This part is the outer half of a robot's hub-motor wheel: it turns about a fixed axle, holds a tubeless tyre at 2.5 bar and carries the motor's magnets round a stator with a 0.6 mm air gap. Outward from the tyre's middle, the tyre's beads sit on 170 mm from −27 to 27 and need a 186 mm flange outboard, while a bolted cover with eight M4 screws on a 161 mm circle closes the inboard end at −27; a magnet ring 147.94 mm across fills −18 to 9, a 6203 bearing (40 × 12 mm) lies from 27.5 to 39.5, and three 5 mm brake pins enter from inside on a 54 mm circle. An M5 valve screws in from outboard at 80.5 mm radius, a flat disc of 90.6 mm bore is bonded outside, peak torque is 18 N·m, nothing may pass 50 mm outboard, and 160 are needed a year.

With an air gap of 0.6 mm, magnets and bearing must share one axis. I turn the part from 6061-T6, and cut the tyre seat, the 148 mm magnet bore and the bearing seat in one chucking. Beyond the magnets the bore steps down to 146 mm, and this shoulder locates the ring.

The bearing seat is 39.98 mm, a tight fit on the rotating outer ring. It lies inside a dome 90 mm across that rises to 45 mm, so the outer wall can stay 5 mm thick elsewhere. The dome also centres the bonded disc.

Between the beads a well of 155 mm diameter leaves 3.5 mm of wall over the magnets. The valve's drilling opens into it, so air reaches the tyre without crossing a bead. The cover's threads are blind, 10 mm deep, and their drillings end before the well, so no air escapes through them. Reamed holes 8 mm deep hold the brake pins.

The model, in FreeCAD:

```python
"""Rim."""

import math

import FreeCAD as App
import Part
from FreeCAD import Vector

LEAD = 0.5
TIGHT = 0.02
PITCH = {2: 0.4, 3: 0.5, 4: 0.7, 5: 0.8, 6: 1, 8: 1.25}
TAP_DEPTH = {"rim": 10, "block": 13, "case": 11, "rocker": 15, "earth": 10, "base": 11, "cheek foot": 12, "crown": 10, "sensor": 6, "bracket": 7.2, "sled": 5, "pod": 7}
DOWEL = 5
DOWEL_TIGHT = 4.98
BEAD_D = 170
BEAD_W = 54
RIM_D = 186
RIM_BORE = 148
RIM_FACE = 32.5
RIM_WEB = 27.5
RIM_PCD = 161
WELL_D, WELL_Z = 155, (-12, 18)
VALVE_R, VALVE_TURN, VALVE_THREAD = 80.5, 50, 8
DOME_D = 90
DOME_TOP = 45
WHEEL_BEARING = (17, 40, 12)  # bearing 6203
MAGNET_Z = (-18, 9)
BRAKE_PIN_PCD = 54
UP, DOWN = Vector(0, 0, 1), Vector(0, 0, -1)


def half_section(*corners):
    """The section of a turned piece about z. A corner is (diameter, z) or (diameter, z, chamfer)."""
    at = [Vector(c[0] / 2, 0, c[1]) for c in corners]
    points = []
    for k, corner in enumerate(corners):
        near = (at[k - 1], at[(k + 1) % len(at)])
        points += [at[k] + (p - at[k]).normalize() * corner[2] for p in near] if len(corner) > 2 else [at[k]]
    return Part.Face(Part.makePolygon(points + [points[0]]))


def polar(r, degrees):
    return r * math.cos(math.radians(degrees)), r * math.sin(math.radians(degrees))


def ring_of(pcd, count, start=0):
    return [polar(pcd / 2, start + 360 * k / count) for k in range(count)]


def tapped(d, depth, at):
    """A blind thread with the drill's run-out under it."""
    return [Part.makeCylinder(d / 2, depth, at, UP),
            Part.makeCylinder(round(d - PITCH[d] + 0.01, 1) / 2, depth + 2 * PITCH[d], at, UP)]


def seat(d, depth, at):
    """A bore with its lead-in."""
    return [Part.makeCylinder(d / 2, depth, at, UP),
            Part.makeCone(d / 2 + LEAD, d / 2, LEAD, at, UP)]


VALVE_AT, BRAKE_PINS, PIN_DEPTH = polar(VALVE_R, VALVE_TURN), ring_of(BRAKE_PIN_PCD, 3), 8
COVER_RING = ring_of(RIM_PCD, 8, 22.5)

_, outer, width = WHEEL_BEARING
floor = RIM_WEB + width
rim = half_section((0, -BEAD_W / 2), (BEAD_D, -BEAD_W / 2, 1), (BEAD_D, WELL_Z[0]), (WELL_D, WELL_Z[0]), (WELL_D, WELL_Z[1]), (BEAD_D, WELL_Z[1]), (BEAD_D, BEAD_W / 2),
                   (RIM_D, BEAD_W / 2, LEAD), (RIM_D, RIM_FACE, LEAD), (0, RIM_FACE)).revolve(Vector(0, 0, 0), UP, 360)

# the dark dome in the middle of the hub disc
rise = DOME_TOP - (RIM_FACE + 2.5)
dome_r = ((DOME_D / 2) ** 2 + rise ** 2) / (2 * rise)
dome = Part.makeCylinder(DOME_D / 2, DOME_D, Vector(0, 0, RIM_FACE))
dome = dome.common(Part.makeSphere(dome_r, Vector(0, 0, DOME_TOP - dome_r)))
rim = rim.fuse(dome).removeSplitter()

back = Vector(0, 0, -BEAD_W / 2)
holes = seat(RIM_BORE, BEAD_W / 2 + MAGNET_Z[1], back)
holes.append(Part.makeCylinder(RIM_BORE / 2 - 1, BEAD_W / 2 + RIM_WEB, back))
holes.append(Part.makeCylinder(14, BEAD_W / 2 + floor + 1, back))
holes += seat(outer - TIGHT, width, Vector(0, 0, RIM_WEB))
for x, y in COVER_RING:
    holes += tapped(4, TAP_DEPTH["rim"], Vector(x, y, -BEAD_W / 2))
for x, y in BRAKE_PINS:
    holes.append(Part.makeCylinder(DOWEL_TIGHT / 2, PIN_DEPTH, Vector(x, y, RIM_WEB)))
    holes.append(Part.makeCylinder(DOWEL / 2 - 0.1, PIN_DEPTH + 0.5, Vector(x, y, RIM_WEB)))
    # the drill's point
    holes.append(Part.makeCone(DOWEL / 2 - 0.1, 0, 0.3 * (DOWEL - 0.2), Vector(x, y, RIM_WEB + PIN_DEPTH + 0.5)))
# the air's way from the valve to the well
valve = Vector(*VALVE_AT, RIM_FACE)
holes.append(Part.makeCylinder(2.5, VALVE_THREAD, valve, DOWN))
holes.append(Part.makeCylinder(2.1, RIM_FACE - WELL_Z[1], valve, DOWN))

for hole in holes:
    rim = rim.cut(hole)

result = rim.removeSplitter()
Part.show(result)
```
